Behind a robot's tool flange sits a hollow body that joins it to the last joint and houses the plugs and loose wires of a circuit board; 500 a year, splash-proof. With the joint's seat as z = 0 and the tool toward −z, the joint has a socket of 73 mm bore and 10.5 mm depth, eight radial M3 screws at z = +5.5 mm, the first at 22.5°, and a dowel at 33.75 mm radius and 0°, while the tool flange closes the body at z = −46 mm with a 66 mm pilot, eight M3 screws on a 73.5 mm circle, the first at 22.5°, and a 3 mm dowel at 101°. A camera bracket curved to 43 mm radius is held at 0° by M4 screws at z = −19 and −42 mm with a 13 mm wire hole between; at z = −23.5 mm an M12 button sits at −90° and M8 sockets at −135° and 180°. The wrist drives load it with up to 54 N m.

Nearly everything here is round, so a casting mould would save too little to pay for itself. I turn it from thick 6061-T6 tube to 86 mm outside and 66 mm inside.

The 10 mm wall comes from the threads, since 54 N m hardly strains it. It gives the camera bracket's M4 screws their full depth, and it holds the M3 threads lengthwise with more than 2 mm of metal toward the bore. Those threads start at 22.5°, so they pass beside the camera's screws.

The button and sockets need flat seats on a round wall. I spot-face them 16 mm wide, at 42 mm from the axis for the button and 39 mm for the sockets, which leaves 9 and 6 mm of thread. Toward the joint the bore narrows to 62 mm, and a spigot 10 mm long carries the O-ring groove and the radial threads.

The model, in build123d:

```python
"""End body."""

from collections import namedtuple
from dataclasses import dataclass
from functools import cache
from math import cos, pi, radians, sin, tan
from build123d import *

RATIO, GEAR_EFFICIENCY = 100, 0.8
SEAM_PLAY = 0.12
SEAM_DRAW = 0.1  # a seam's threads lie this much nearer the shoulder than their countersinks
LEAD = 0.5  # lead-in chamfer
PITCH = {2: 0.4, 3: 0.5, 4: 0.7, 6: 1, 8: 0.5, 10: 1.5, 12: 0.75, 19: 1, 20: 1.5}  # fine on sockets, buttons and gland
DOWEL, DOWEL_LENGTH = 3, 8
BEARING_WIDTH = 7
WAVE_GAP = 1
END_TURNS = 4
WINDING_GAP = 1
BULKHEAD = 1.5
O_RING_CORD, O_RING_GROOVE, SEAM_RING_Z = 1, (1.5, 0.8), 2
SEAL_GROOVE = (2.4, 1.3)
SEAL_GAP = 0.5
BOARD = 1.6
BOARD_GAP = 8
BOARD_ANGLES, RING_ANGLES = (30, 112, 248, 330), (64, 180, 296)  # the boards' spacers and the brake ring's screws
SHEET = 1
SHIM, DISC, LINING = 0.3, 2.5, 1
BRAKE_POCKET = WAVE_GAP + SHIM + DISC + LINING
FORK_WIDTH = 6
Encoder = namedtuple("Encoder", "sensor pairs pole outside bits")
TRACK_PITCH = 3.6
ENCODER_GAP = 1.4


@dataclass(frozen=True)
class JointSize:
    """One size of joint module. Origin: middle of the output face; +z toward the cap, +x toward the side port."""

    name: str
    barrel: float  # diameters of housing and side port
    port: float
    port_z: float  # the port's axis above the output face, and its shoulder from the joint's axis
    port_x: float
    ring: float  # seam: widths of bright ring and band; groove, spigot and bore diameters
    band: float
    groove: float
    spigot: float
    spigot_length: float
    port_bore: float
    screw: int
    seam_screws: tuple  # count, length
    slants: tuple  # cap band's lower edge, housing's rim, band's upper edge: height above the port's axis, angle
    cap_band: float
    cap_top: float
    cap_edge: float
    posts: tuple  # radius and angles of the four posts under the cap screws
    post_length: float
    room: float
    web: float  # from here on all is inside
    gear: tuple  # hat-type strain wave gear: diameter, length, screw circle, screw length
    spline: tuple  # its rigid ring, likewise
    cup: float
    bearing: tuple  # number, bore, outside
    input_bore: float
    plate: float
    stator: tuple  # outside, bore, length
    sleeve: float
    shaft: tuple  # outside, bore
    tube: tuple
    guide_r: float
    catch_r: float
    slider_r: float
    disc_r: float
    preload_strip: tuple  # wave springs: width and thickness. This one preloads the bearings with 40 N
    slip_strip: tuple  # this one presses the brake disc with 107 N (large) or 49 N (small)
    solenoid_y: float
    lead_y: float
    low_spacer: float
    encoder: Encoder
    set_angle: float  # of the encoder hubs' set screws, where the housing's rim is low
    grip: float  # bore of the cable bushes
    power_stack: str  # the connector between power and control board, and its pins for each pole of the 48 V
    rail_pins: int
    motor_watts: int
    torque_constant: float  # N m an ampere; at full speed both windings give back 40 V
    amps: tuple  # lasting and peak
    speed: int  # degrees a second
    grams: tuple  # rigid ring, flexspline, wave generator, stator, rotor

    front = property(lambda j: j.ring + j.band + 0.3)
    seam_z = property(lambda j: j.ring + j.band / 2)
    socket = property(lambda j: j.spigot_length + 0.5)
    seam_root = property(lambda j: j.spigot - 2 * O_RING_GROOVE[1])
    seam_ring = property(lambda j: j.spigot - 2 * O_RING_CORD)
    dowel_r = property(lambda j: (j.spigot + j.port_bore) / 4)
    gear_z = property(lambda j: j.socket + j.web)
    seal_bore = property(lambda j: j.gear[0] - 2 * (SEAL_GAP + SEAL_GROOVE[1]))
    seal_z = property(lambda j: j.gear_z - 2.7)
    race_z = property(lambda j: j.gear_z + j.spline[1])
    plate_z = property(lambda j: j.gear_z + j.gear[1])
    seat_z = property(lambda j: j.plate_z + j.plate)
    sleeve_z = property(lambda j: j.plate_z + 1)
    stator_top = property(lambda j: j.seat_z + 1 + j.stator[2])
    input_top = property(lambda j: j.stator_top - 9)
    stack_top = property(lambda j: j.stator_top - END_TURNS)
    relief_top = property(lambda j: j.stator_top + WINDING_GAP)
    deck = property(lambda j: j.relief_top + BULKHEAD + BRAKE_POCKET)
    snap_z = property(lambda j: j.sleeve_z - BEARING_WIDTH)
    lining_bore = property(lambda j: 2 * j.guide_r + 6)
    lobe_r = property(lambda j: j.catch_r + 2)
    arm_y = property(lambda j: j.slider_r - 2)
    pivot_x = property(lambda j: -j.slider_r - FORK_WIDTH / 2 - 0.5)
    pivot_length = property(lambda j: 2 * (j.arm_y + SHEET + 2))
    tab_y = property(lambda j: j.solenoid_y + 3.5)
    motor_ring_z = property(lambda j: j.board_z(0) - ENCODER_GAP)
    output_ring_z = property(lambda j: j.board_z(0) + BOARD + ENCODER_GAP)
    sensor_r = property(lambda j: j.encoder.pairs * j.encoder.pole / pi - TRACK_PITCH / 2)
    post_top = property(lambda j: j.deck + j.post_length)
    ear_r = property(lambda j: j.slider_r + 11.5)
    ear_points = property(lambda j: [polar(j.ear_r, angle)[:2] for angle in RING_ANGLES])
    spacer_points = property(lambda j: [polar(j.posts[0], angle)[:2] for angle in BOARD_ANGLES])
    bush_x = property(lambda j: j.room / 2 - 10)
    board_r = property(lambda j: j.room / 2 - 0.8)
    o_rings = property(lambda j: (j.cup + 2, j.gear[2] - 9))
    torques = property(lambda j: [round(amps * j.torque_constant * (RATIO + 1) * GEAR_EFFICIENCY) for amps in j.amps])

    def board_z(self, level):
        return self.deck + self.low_spacer + level * (BOARD + BOARD_GAP)

    @property
    def post_angles(self):
        return [side * angle for angle in self.posts[1:] for side in (1, -1)]

    @property
    def post_points(self):
        return [polar(self.posts[0], angle)[:2] for angle in self.post_angles]

    @property
    def stack_places(self):
        """x, y and turn of the board-to-board connectors."""
        return {"Signal": (-self.encoder.outside / 2 - 11, 0, 90), "Power": (*polar(self.posts[0] - 11, 143)[:2], 53)}


SMALL = JointSize(
    "Small", barrel=85, port=83, port_z=70.5, port_x=61,
    ring=2.5, band=6, groove=80, spigot=73, spigot_length=10, port_bore=62, screw=3, seam_screws=(8, 8),
    slants=((26, 27), (29, 25), (34.5, 23)), cap_band=89, cap_top=56.5, cap_edge=4,
    posts=(34.5, 50, 130), post_length=45, room=78.5,
    web=4.5, gear=(80, 26.5, 74, 30), spline=(60, 6.5, 54, 10), cup=44, bearing=(6805, 25, 37), input_bore=19, plate=3,
    stator=(64, 38, 20.5), sleeve=28, shaft=(22, 17.5), tube=(16, 14),
    guide_r=15, catch_r=17.5, slider_r=23, disc_r=23, preload_strip=(2.5, 0.3), slip_strip=(3.5, 0.3), solenoid_y=28,
    lead_y=-27.3, low_spacer=20, encoder=Encoder("iC-MU150", 32, 1.5, 34, 18), set_angle=135, grip=4,
    power_stack="Power", rail_pins=4, motor_watts=150, torque_constant=0.1, amps=(4, 6.7), speed=225, grams=(240, 260, 130, 200, 45))
END_BODY, END_ROOM, END_BOTTOM, END_CEILING = 86, 66, -46, -6
LAMPS = 8
END_SCREW_CIRCLE, END_DOWEL_ANGLE = 73.5, 101
FITTING_Z = -23.5
FITTINGS = {"button": (-90, 12, 16, 42), "digital": (-135, 8, 16, 39), "analogue": (180, 8, 16, 39)}
NECK_BORE = 13
NECK_SCREWS_Z = (-19, -42)
NECK_BORE_Z = sum(NECK_SCREWS_Z) / 2
Bore = namedtuple("Bore", "at way d depth kind through sink", defaults=("drill", False, 0))  # kind: drill, tap, ream, flat
UP, DOWN = (0, 0, 1), (0, 0, -1)


def polar(r, angle, z=0):
    return (r * cos(radians(angle)), r * sin(radians(angle)), z)


def spaced(count, first=0):
    return [first + 360 * k / count for k in range(count)]


def tap_drill(hole):
    """Diameter and depth of the hole that is drilled for a thread."""
    pitch = PITCH[hole.d]
    return hole.d - pitch, hole.depth + (0 if hole.through else min(3 * pitch, 2.1))


def section(corners, plane=Plane.XZ):
    """A closed outline through corners; a third number is a chamfer there, or a radius if negative."""
    with BuildSketch(plane) as outline:
        with BuildLine():
            Polyline(*[c[:2] for c in corners], close=True)
        make_face()
        for x, y, size in (c for c in corners if len(c) == 3):
            corner = outline.vertices().sort_by_distance((x, y, 0))[0]
            if size > 0:
                chamfer(corner, size)
            else:
                fillet(corner, -size)
    return outline.sketch


def turned(corners, place=Location(), mode=Mode.ADD):
    """Revolves an outline of radii and heights about the z axis of place."""
    revolve(section(corners).moved(place), Axis.Z.located(place), mode=mode)


@cache
def hole_form(hole):
    r = hole.d / 2
    corners = [(0, -1), (hole.sink / 2 + 1, -1), (r, hole.sink / 2 - r)] if hole.sink else [(0, -0.01), (r, -0.01)]
    corners += [(r, hole.depth)]
    if hole.kind == "tap" and not hole.through:
        core, depth = tap_drill(hole)
        corners += [(core / 2, hole.depth), (core / 2, depth)]
    if hole.kind == "ream" and not hole.through:
        corners += [(r - 0.1, hole.depth), (r - 0.1, hole.depth + 1)]
    point = 0 if hole.through or hole.kind == "flat" else corners[-1][0] / tan(radians(59))
    with BuildPart() as form:
        turned(corners + [(0, corners[-1][1] + point)])
    return form.part


def drilled(holes):
    add([hole_form(h._replace(at=None, way=None)).moved(Plane(h.at, z_dir=h.way).location) for h in holes], mode=Mode.SUBTRACT)


def hole_circle(circle, count, z, way, *hole, first=0, **more):
    return [Bore(polar(circle / 2, angle, z), way, *hole, **more) for angle in spaced(count, first)]


def seam_groove(j):
    r, low, top = (j.spigot - SEAM_PLAY) / 2, SEAM_RING_Z - O_RING_GROOVE[0] / 2, SEAM_RING_Z + O_RING_GROOVE[0] / 2
    return [(r, low), (j.seam_root / 2, low), (j.seam_root / 2, top), (r, top)]


def seam_angles(j):
    return spaced(j.seam_screws[0], 180 / j.seam_screws[0])


def spigot_holes(j):
    wall = (j.spigot - j.port_bore) / 2
    threads = [Bore(polar(j.spigot / 2, a, j.seam_z - SEAM_DRAW), polar(-1, a), j.screw, wall + 0.5, "tap", True) for a in seam_angles(j)]
    return threads + [Bore((j.dowel_r, 0, j.spigot_length), DOWN, DOWEL, DOWEL_LENGTH / 2, "ream")]


def end_body_outline():
    spigot, bore = (SMALL.spigot - SEAM_PLAY) / 2, SMALL.port_bore / 2
    return [(END_ROOM / 2, END_BOTTOM, LEAD), (END_BODY / 2, END_BOTTOM), (END_BODY / 2, 0, LEAD), (spigot, 0),
            (spigot, SMALL.spigot_length, LEAD),
            (bore, SMALL.spigot_length), (bore, END_CEILING), (END_ROOM / 2, END_CEILING)]


def end_body_holes():
    wall = (END_BODY - END_ROOM) / 2 + 1
    holes = spigot_holes(SMALL) + hole_circle(END_SCREW_CIRCLE, LAMPS, END_BOTTOM, UP, 3, 8.5, "tap", first=22.5)
    holes += [Bore(polar(END_SCREW_CIRCLE / 2, END_DOWEL_ANGLE, END_BOTTOM), UP, DOWEL, DOWEL_LENGTH / 2, "ream")]
    holes += [Bore((END_BODY / 2, 0, z), (-1, 0, 0), 4, wall, "tap", True) for z in NECK_SCREWS_Z]
    holes += [Bore((END_BODY / 2, 0, NECK_BORE_Z), (-1, 0, 0), NECK_BORE, wall, through=True)]
    for angle, thread, face, seat in FITTINGS.values():
        holes += [Bore(polar(END_BODY / 2, angle, FITTING_Z), polar(-1, angle), face, END_BODY / 2 - seat, "flat"),
                  Bore(polar(seat, angle, FITTING_Z), polar(-1, angle), thread, seat - END_ROOM / 2 + 2, "tap", True)]
    return holes


with BuildPart() as body:
    turned(end_body_outline())
    turned(seam_groove(SMALL), mode=Mode.SUBTRACT)
    drilled(end_body_holes())

result = body.part
```
